Each track of a 124 kg laden robot runs round a free wheel at the front. This part carries that wheel on one side of the chassis, and slides to set the track's tension.

Distances run outward from the chassis plate's outer face.
- The plate has a level slot, 10.2 mm wide, with an M8 T-nut behind it.
- The wheel turns on two bearings of 20 mm bore, at 37 to 49 mm and 111 to 123 mm. They must not be squeezed endways.
- An M8 adjusting screw lies along the plate, its axis 7 mm off the face. It pushes this part forward, and in the normal setting its tip is 32 mm from the wheel's axis.
- Tension must be set and locked from outside, with the wheel in place.
- Worst load: the whole robot on one wheel, 1.2 kN at 80 mm.
- Grit and dust.
- Two a year.

The wheel hangs from one side, so bending decides. At 37 mm, where the axle narrows to 20 mm, the moment is 1.2 kN x 43 mm = 52 N m. With an 8.5 mm bore that gives about 68 MPa, low for 7075-T6, so I turn it from that and save the weight of steel.

The bore lets one long M8 bolt pass from outside to the T-nut and lock everything. The axle ends at 123.2 mm, 0.2 mm past the outer bearing, so the bolt's washer clamps the axle and leaves the bearings free.

A flange 64 mm across bridges the slot. The 96 N m of tilt at the plate asks about 3 kN of the bolt over its 32 mm radius. It is 10 mm thick, so that the adjusting screw meets its edge. Between flange and bearings the axle is 26 mm thick, with a 2 mm bevel at the root, and its shoulder places the inner bearing.

The model, in build123d:

```python
"""Idler axle."""

from functools import cache
from build123d import *

TIGHT = 0.02  # half of it comes off the diameter of the bearings' seat, so that they slide on
LEAD = 0.5  # lead-in chamfers
TRACK_X = 210
SPROCKET_T = 10
HUB_L = 66
SIDE_X = (122, 130)
IDLER_END_PLAY = 0.2
AXLE_FLANGE = (32, 10)


def outline(plane, corners):
    """A closed sketch through (u, v) or (u, v, corner radius)."""
    with BuildSketch(plane) as sketch:
        Polygon(*[c[:2] for c in corners], align=None)
        for u, v, r in (c for c in corners if len(c) == 3):
            fillet(sketch.vertices().sort_by_distance((u, v, 0))[0], r)
    return sketch.sketch


def broken(profile):
    """The corners of a profile of (r, z) or (r, z, chamfer)."""
    corners = []
    for before, (r, z, *size), after in zip(profile[-1:] + profile, profile, profile[1:] + profile[:1]):
        ends = [Vector(r, z) + (Vector(*p[:2]) - Vector(r, z)).normalized() * size[0] for p in (before, after)] if size else [Vector(r, z)]
        corners += [(p.X, p.Y) for p in ends]
    return corners


def turned(profile, mode=Mode.ADD):
    revolve(outline(Plane.XZ, broken(profile)), axis=Axis.Z, mode=mode)


WHEEL_FACE = TRACK_X - HUB_L / 2 - SPROCKET_T - SIDE_X[1]  # from the side plate to the hub's end
HUB_END = HUB_L + 2 * SPROCKET_T
AXLE_R, AXLE_BORE, AXLE_END = 10 - TIGHT / 4, 8.5, WHEEL_FACE + HUB_END + IDLER_END_PLAY
IDLER_AXLE = [(AXLE_BORE / 2, 0), (AXLE_FLANGE[0], 0, LEAD), (*AXLE_FLANGE, LEAD), (13, AXLE_FLANGE[1], 2), (13, WHEEL_FACE), (AXLE_R, WHEEL_FACE), (AXLE_R, AXLE_END, LEAD), (AXLE_BORE / 2, AXLE_END)]


@cache
def make_idler_axle():
    with BuildPart() as axle:
        turned(IDLER_AXLE)
    return axle.part


result = make_idler_axle()
```
